A child of up to 25 kg leans on this panel while an exoskeleton walks. Heights are from the hip axis and widths from the middle. It is held by M5 screws on spacers 12 mm across at ±28 (height −38), ±24 (+108), ±76 (+340), and in the middle at +390 and +468, where a head rest shares the screws. A pelvic belt, 38 × 2 mm, passes through it at ±87, centred on +26, and may pull forward with 250 N in all. Side wings hang on hinges with M3 screws at ±93, heights +316 and +360. Foam pads are glued to its front. Brackets stand at ±107.7 between +140 and +207, and leg struts swing below −95. Two a year.

Foam lies between the child and the panel, so the panel can be one flat sheet. I cut it by laser from 5052-H32, 3.04 mm thick, and paint it. There are no bends.

It is 204 mm wide, which leaves 5.7 mm to the bracket on either side. It starts at −88, above the swinging struts. Above the hinges it narrows to about 80 to 100 mm, since only the head rest's two screws are there.

The belt pulls with 125 N a side, 60 mm outside the screws. Over the 146 mm between two rows of screws that gives 7.5 N·m on 225 mm³, or 33 MPa, so no stiffening rib is needed. The belt's slots are 44 × 4 mm, enough to thread it through. The laser leaves their edges square, and the belt turns over them with up to 125 N a side, which would fray it: so they are filed round to 1 mm on both faces before the panel is painted. The hinge holes are tapped M3 in the sheet, which gives six turns of thread and saves nuts behind the panel.

CAD program (CadQuery, mm):

```python
"""Backrest. x runs across from the middle, and y is the height over the floor, with the hip axis at y = 650; z points toward the child."""

import cadquery as cq

SHEET = 3.04
PANEL_W = 204
PANEL_FOOT = 562
PANEL_SCREWS, HEAD_SCREWS = [(-28, 612), (28, 612), (-24, 758), (24, 758), (-76, 990), (76, 990)], [(0, 1040), (0, 1118)]
HINGE_X = 112
HINGE_Z = 988
LEAF_HOLES = (19, 44)
BELT_X = 88
BELT_Z = 676
BELT_W = 38
BELT_T = 2
SLOT_EDGE_R = 1  # the belt turns over the slots' edges: they are filed round before painting
CLEAR = {3: 3.4, 4: 4.5, 5: 5.5, 6: 6.6, 8: 9, 10: 11}


def grid(about, du, dv):
    """The corners of a rectangle du by dv; two points if one of them is 0."""
    return sorted({(about[0] + i * du / 2, about[1] + j * dv / 2) for i in (-1, 1) for j in (-1, 1)})


def both_sides(nodes):
    """An outline that is symmetric about u = 0, from its right half."""
    return nodes + [(-n[0], *n[1:]) for n in reversed(nodes) if n[0]]


HINGE_SPOTS = grid((0, HINGE_Z), 2 * (HINGE_X - LEAF_HOLES[0]), LEAF_HOLES[1])

# right half of the panel: (x, y, corner radius)
corners = [(PANEL_W / 2 - 3, PANEL_FOOT, 12), (PANEL_W / 2, 590, 40), (PANEL_W / 2, 1014, 6), (50, 1050, 10), (40, 1126, 10)]

piece = cq.Workplane("XY").polyline([n[:2] for n in both_sides(corners)]).close().extrude(SHEET)
for _, y, radius in corners:
    piece = piece.edges("|Z").filter(lambda e: abs(e.Center().y - y) < 0.01).fillet(radius)

piece = (
    piece.faces(">Z")
    .workplane(origin=(0, 0, 0))
    .pushPoints(PANEL_SCREWS + HEAD_SCREWS)
    .hole(CLEAR[5])
    .pushPoints(HINGE_SPOTS)
    .hole(3)
    .pushPoints(grid((0, BELT_Z), 2 * BELT_X - BELT_T, 0))
    .slot2D(BELT_W + 6, BELT_T + 2, 90)
    .cutThruAll()
)

# runs on round the slots' ends
result = piece.edges("|Y").filter(lambda e: abs(e.Center().x) < BELT_X + BELT_T).fillet(SLOT_EDGE_R)
```
